One intermediate gear is to serve three places in a robot arm, which makes 3,000 a year. In the wrist, two of them in line bridge the 350 mm between a 20-tooth pinion and a 62-tooth wheel. In the elbow, one sits between a 22-tooth pinion and a 70-tooth wheel, and its axis can be placed to suit. All mates have module 2, 20° pressure angle and 18 mm width. Each gear turns on a ball bearing 17 × 40 × 12 that lies 3 to 15 mm from the mates' near face. The teeth carry up to 1.6 kN, reversing, in oil.

The wrist fixes the tooth count. Take the pitch radii of pinion and wheel, 20 and 62 mm, from 350 mm, and 268 mm is left for two gears. Each is 134 mm across at the pitch circle, which is 67 teeth. As 67 is prime, the same teeth seldom meet on the pinions and wheels, and wear spreads.

An idler's teeth bend both ways in every turn. At 16 mm wide they see about 120 MPa, modest for case-hardened 16MnCr5. The width also keeps the gear 1 mm inside its mates on each side.

The bearing is pressed into a 39.98 mm seat against a lip 2 mm thick with a 34 mm bore. The rest is a plain disc: turned, hobbed and hardened, and then the seat is ground so that the teeth run true to it.

The part in CadQuery (millimetres):

```python
"""Idler. z = 0 is its own near face, 1 mm inside that of its mates: the bearing lies from z = 2 to 14."""

import math
import cadquery as cq

LEAD = 0.5  # lead-in chamfer of bores, spigots and shaft ends
RING_PRESS = 0.02


def polar(radius, angle):
    return radius * math.cos(math.radians(angle)), radius * math.sin(math.radians(angle))


BACKLASH = 0.05  # of the module, on each gear


def tip_d(gear):
    module, teeth, start, end = gear
    return module * (teeth + 2)


def cut_teeth(blank, gear):
    """Cuts 20 degree involute teeth into a blank; the first tooth points along x."""
    m, teeth, start, end = gear
    pitch_r = m * teeth / 2
    base_r, root_r, over_r = pitch_r * math.cos(math.radians(20)), pitch_r - 1.25 * m, pitch_r + 1.25 * m

    def half_gap(r):
        rolls = [math.acos(min(base_r / x, 1)) for x in (r, pitch_r)]
        at_pitch = m * (math.pi / 2 + BACKLASH) / (2 * pitch_r)
        return math.degrees(at_pitch + math.tan(rolls[0]) - rolls[0] - math.tan(rolls[1]) + rolls[1])

    left, right = ([polar(r, side * half_gap(r)) for r in (root_r, pitch_r, over_r)] for side in (1, -1))
    gap = (
        cq.Workplane("XY", origin=(0, 0, start))
        .moveTo(*right[0])
        .threePointArc(right[1], right[2])
        .lineTo(*left[2])
        .threePointArc(left[1], left[0])
        .close()
        .extrude(end - start)
        .val()
    )
    gaps = (
        cq.Workplane("XY")
        .polarArray(0, 180 / teeth, 360, teeth)
        .eachpoint(lambda place: gap.moved(place))
    )
    return blank.cut(gaps)


IDLER = (2, 67, 0, 16)  # module, teeth, start, end
IDLER_BEARING = (17, 40, 12)
IDLER_BORE = [(34, 0, 2), (IDLER_BEARING[1] - RING_PRESS, 2, IDLER[3])]

tip_r = tip_d(IDLER) / 2
(lip_d, lip_start, lip_end), (seat_d, seat_start, seat_end) = IDLER_BORE
lip_r, seat_r = lip_d / 2, seat_d / 2

blank = (
    cq.Workplane("XZ")
    .polyline([
        (tip_r - LEAD, lip_start),
        (tip_r, lip_start + LEAD),
        (tip_r, seat_end - LEAD),
        (tip_r - LEAD, seat_end),
        (seat_r + LEAD, seat_end),
        (seat_r, seat_end - LEAD),
        (seat_r, seat_start),
        (lip_r + LEAD, lip_end),
        (lip_r, lip_end - LEAD),
        (lip_r, lip_start + LEAD),
        (lip_r + LEAD, lip_start),
    ])
    .close()
    .revolve(360, (0, 0, 0), (0, 1, 0))
)

result = cut_teeth(blank, IDLER)
```
